Design the backbone of a slim column that holds a 55-inch glass screen by one long edge. It stands on a steel foot 333 mm above the floor, which stops 15 mm short of the column's wall on the glass side, and ends by 1,742 mm, where a rail for circuit boards lies across its top. The column around it is folded sheet, 77 mm wide inside, and the backbone lies against its front.

The glass's seat is 20 mm behind that front sheet and overlaps the inner 10 mm of the column. Ten clamp screws, six for circuit boards and six for the rear cover, all M3, enter from behind. Someone may push the screen with 100 N at 1.5 m, across the column's thin direction. Indoor use, 200 a year.

The glass fixes how deep this piece can be, so stiffness has to come from width and wall. A rectangular steel tube of 60 x 20 x 3 mm fills the depth exactly, and its back becomes the flat seat for the glass's foam tape. Sawing and tapping stock tube suits 200 a year, with nothing to form.

The push acts 1,167 mm above the foot: 117 N m on a section of 2,765 mm³ is 42 MPa, and about 45 with the corner radii and holes allowed for. Right at the foot, which carries only 45.5 mm of the width, it is about 60. Alone, the tube would give some 9 mm at that height; the welded sheet around it and the glass reduce that.

It is 1,409 mm long. Its 3 mm wall gives each of the 22 M3 threads six turns, so the clamp screws and the pillars for boards and cover all screw straight into it without nuts.

The model, in CadQuery:

```python
"""Column tube. Its back lies on z = 0 with its middle on the origin, and its foot end points toward +y.
u runs from the column's outer edge toward the glass, v up from the floor."""

import cadquery as cq

T_DECK = 1.9
T_CAP = 9.53
SIDES = (-1, 1)  # lower, upper clamp bar
DECK_Z = 325
FOOT_TOP = DECK_Z - T_DECK
TUBE, TUBE_WALL, TUBE_R, TUBE_U, TUBE_TOP = (60, 20), 3, 4, 49.5, 1742
PILLAR_U, PILLAR_V = 49, (355, 648, 948, 1248, 1548, 1705)
PANEL_V = 1098
BAR_SCREW_U = 61
BAR_PITCH = 135
BAR_COUNT = 5
BAR_OFF = 300
SOURCE_HOLE_U = 28
SOURCE_PITCH = 500
TCON_AT = (41, 430)
TCON_PITCH = 90


def grid(dx, dy, nx, ny, at=(0, 0)):
    return [(at[0] + (i - (nx - 1) / 2) * dx, at[1] + (j - (ny - 1) / 2) * dy) for i in range(nx) for j in range(ny)]


BAR_V = [PANEL_V + s * BAR_OFF for s in SIDES]
BAR_SCREWS = [p for v in BAR_V for p in grid(0, BAR_PITCH, 1, BAR_COUNT, (BAR_SCREW_U, v))]
TUBE_BOARDS = [p for v in BAR_V for p in grid(0, SOURCE_PITCH, 1, 2, (SOURCE_HOLE_U, v))] + grid(0, TCON_PITCH, 1, 2, TCON_AT)
TUBE_PILLARS = [(PILLAR_U, v) for v in PILLAR_V]
TUBE_LOW = FOOT_TOP + T_CAP

TUBE_V = (TUBE_LOW + TUBE_TOP) / 2
TUBE_TAPS = [(u - TUBE_U, TUBE_V - v) for u, v in BAR_SCREWS + TUBE_BOARDS + TUBE_PILLARS]
w = TUBE[0]
length = TUBE_TOP - TUBE_LOW
holes = TUBE_TAPS

middle = (0, 0, -TUBE[1] / 2)
bore = (
    cq.Workplane("XY", origin=middle)
    .box(w - 2 * TUBE_WALL, length, TUBE[1] - 2 * TUBE_WALL)
    .edges("|Y")
    .fillet(TUBE_R - TUBE_WALL)
)
taps = cq.Workplane("XY").pushPoints(holes).circle(3 / 2).extrude(-2 * TUBE_WALL)

tube = (
    cq.Workplane("XY", origin=middle)
    .box(w, length, TUBE[1])
    .edges("|Y")
    .fillet(TUBE_R)
    .cut(bore)
    .cut(taps)
)

result = tube
```
